Design the finger lever that locks a drone's folding arm open. Datum: its 4 mm pivot pin; x outward, z up.

- It holds a steel catch pin on the arm: 3.6 mm diameter, 11 mm long, centred at (30.5, 3.85) when the arm is open. This waist is eccentric: turning the pin shifts it up to 0.35 in or out, to suit the hook. The load is 300 N outward at worst and must not open the latch.
- The catch arrives from outboard, swinging about (30.5, −7), and must latch by itself.
- Release by finger from above or below the hub, within 13° of swing.
- Hub plates: upper face at z = 20, with a slot from x = 1 to 14; underside at z = −27, slot from −2.5 to 15.5. Both slots are 7 wide.
- The pivot's cheeks stand 6.2 apart; at the catch there is 10 of width.
- Shut, the lever rests at z = −1.5 on a bulkhead from x = 18.5 to 23.5. Pulled 13°, its lower end meets a sill at x = 14.1, which reaches from z = −25 to −19.5.
- A spring, 7 outside and 5.2 inside, pushes up with 14.5 N at (−14, −3).
- Outdoors. 1,800 a year.

The load must not open the hook, so its flank is an arc about the pivot, 32.55 mm in radius. The catch then pushes straight through the pivot, and the spring's 14.5 x 14 = 200 N mm only has to keep the hook down. It overlaps the catch by 2.6 mm.

The nose slopes, so an arriving catch lifts the hook and lets it drop behind.

I mill it from 7075-T6, harder than common grades where steel rubs. The hook is 9.5 mm wide; the rest is thinned to 6 mm to pass the cheeks and slots. Above the catch the hook is 3.75 mm deep. With 300 N acting about 4 mm off its middle, it sees roughly 60 MPa.

A curled grip rises 18 mm above the hub and a curled tail hangs 11 mm below. With the arm's weight held off the hook, release takes 200 / 36, about 6 N, at first. A small spigot under the heel keeps the spring in place.

CAD program (CadQuery, mm):

```python
"""Latch lever."""

import math

import cadquery as cq

LEAD = 0.4  # width of the flat under the hook's tip
PIN_PLAY = 0.03
LEVER_PIN_D = 4
CATCH_H = 10.5
CATCH_WAIST = 3.6
CATCH_THROW = 0.35
LEVER_X = -30.5
LEVER_Z = 7
LEVER_T = 6
HOOK_T = 9.5
HOOK_FROM = 25.5
GRIP_X, GRIP_Z, GRIP_W, GRIP_R, GRIP_CURL = 10.5, 25, 3.6, 14, 52
TAIL_X, TAIL_Z, TAIL_W, TAIL_R, TAIL_CURL = 6.5, -24, 4, 15, 55
HOOK_BITE, HOOK_PLAY, HOOK_ROOF, HOOK_LEAD = 2.6, 0.01, 0.4, (0.3, 0.6)
HOOK_NOSE, HOOK_TOP, HOOK_NECK = (35.7, 4.2), 9.8, (20, 24.5, 28.2)
HUB_LOW, BEAM, HEEL, HEEL_X, LEVER_ROUND = -3.7, (-1.5, 4.5), -3, -18, 1.3
SPIGOT_W, SPIGOT_T, SPIGOT_L = 2, 2.4, 3.5
SPRING_X = -44.5
SPRING_D = 7


def arm(x, z, width, radius, curl):
    """A straight arm from the beam to z that ends in a bend with a round tip."""

    def polar(r, angle):
        a = math.radians(angle)
        return (x - radius + r * math.cos(a), z + r * math.sin(a))

    end = polar(radius, curl)
    ahead = math.radians(curl + math.copysign(90, curl))
    tip = (end[0] + width / 2 * math.cos(ahead), end[1] + width / 2 * math.sin(ahead))
    outer, inner = radius + width / 2, radius - width / 2
    return (
        cq.Workplane("XZ")
        .moveTo(x - width / 2, 0)
        .lineTo(x + width / 2, 0)
        .lineTo(x + width / 2, z)
        .threePointArc(polar(outer, curl / 2), polar(outer, curl))
        .threePointArc(tip, polar(inner, curl))
        .threePointArc(polar(inner, curl / 2), (x - width / 2, z))
        .close()
        .extrude(HOOK_T / 2, both=True)
    )


catch = cq.Vector(-LEVER_X, CATCH_H + CATCH_THROW - LEVER_Z)  # the waist, in the middle of its adjustment
reach = catch.Length + CATCH_WAIST / 2 + HOOK_PLAY
flank = lambda z: ((reach ** 2 - z ** 2) ** 0.5, z)
touch, roof = catch.y * reach / catch.Length, catch.y + CATCH_WAIST / 2 + HOOK_ROOF
toe = flank(touch - HOOK_BITE)
tip = (toe[0] + HOOK_LEAD[0], toe[1] - HOOK_LEAD[1])
spigot_x = SPRING_X - LEVER_X

# hook, beam and heel; the hook's nose is the ramp for the rising catch pin
lever = (
    cq.Workplane("XZ")
    .polyline([
        toe, tip, (tip[0] + LEAD, tip[1]), HOOK_NOSE, (HOOK_NOSE[0] - 1.5, HOOK_TOP), (HOOK_FROM, HOOK_TOP), (HOOK_NECK[0], BEAM[1]),
        (-4, BEAM[1]), (HEEL_X, 0), (HEEL_X, HEEL), (-6, HEEL), (-4, HUB_LOW), (TAIL_X, HUB_LOW), (TAIL_X, BEAM[0]),
        (HOOK_NECK[1], BEAM[0]), (HOOK_NECK[2], roof), flank(roof),
    ])
    .threePointArc(flank(touch), toe)
    .close()
    .extrude(HOOK_T / 2, both=True)
)
spigot = cq.Workplane("XY").box(SPIGOT_W, HOOK_T, SPIGOT_L).translate((spigot_x, 0, HEEL - SPIGOT_L / 2))
lever = (
    lever.union(spigot)
    .union(arm(GRIP_X, GRIP_Z, GRIP_W, GRIP_R, GRIP_CURL))
    .union(arm(TAIL_X, TAIL_Z, TAIL_W, TAIL_R, -TAIL_CURL))
)

# the inner corners of the outline
corners = [
    cq.Vector(x, 0, z)
    for x, z in (
        (HOOK_NECK[2], roof),
        flank(roof),
        (HOOK_NECK[0], BEAM[1]),
        (GRIP_X + GRIP_W / 2, BEAM[1]),
        (GRIP_X - GRIP_W / 2, BEAM[1]),
        (spigot_x - SPIGOT_W / 2, HEEL),
        (spigot_x + SPIGOT_W / 2, HEEL),
        (-6, HEEL),
        (TAIL_X - TAIL_W / 2, HUB_LOW),
        (TAIL_X + TAIL_W / 2, BEAM[0]),
    )
]
lever = (
    lever.edges("|Y")
    .filter(lambda e: any((e.Center() - c).Length < 0.01 for c in corners))
    .fillet(LEVER_ROUND)
)
lever = lever.cut(cq.Workplane("XZ").circle((LEVER_PIN_D + PIN_PLAY) / 2).extrude(HOOK_T, both=True))

for s in (-1, 1):
    # only the hook keeps the plate's thickness
    lever = lever.cut(
        cq.Workplane("XY").box(60, HOOK_T, 100).translate((HOOK_FROM - 60 / 2, s * (LEVER_T + HOOK_T) / 2, 0))
    )
    lever = lever.cut(
        cq.Workplane("XY")
        .box(SPRING_D, HOOK_T, 2 * SPIGOT_L)
        .translate((spigot_x, s * (SPIGOT_T + HOOK_T) / 2, HEEL - SPIGOT_L))
    )

result = lever
```
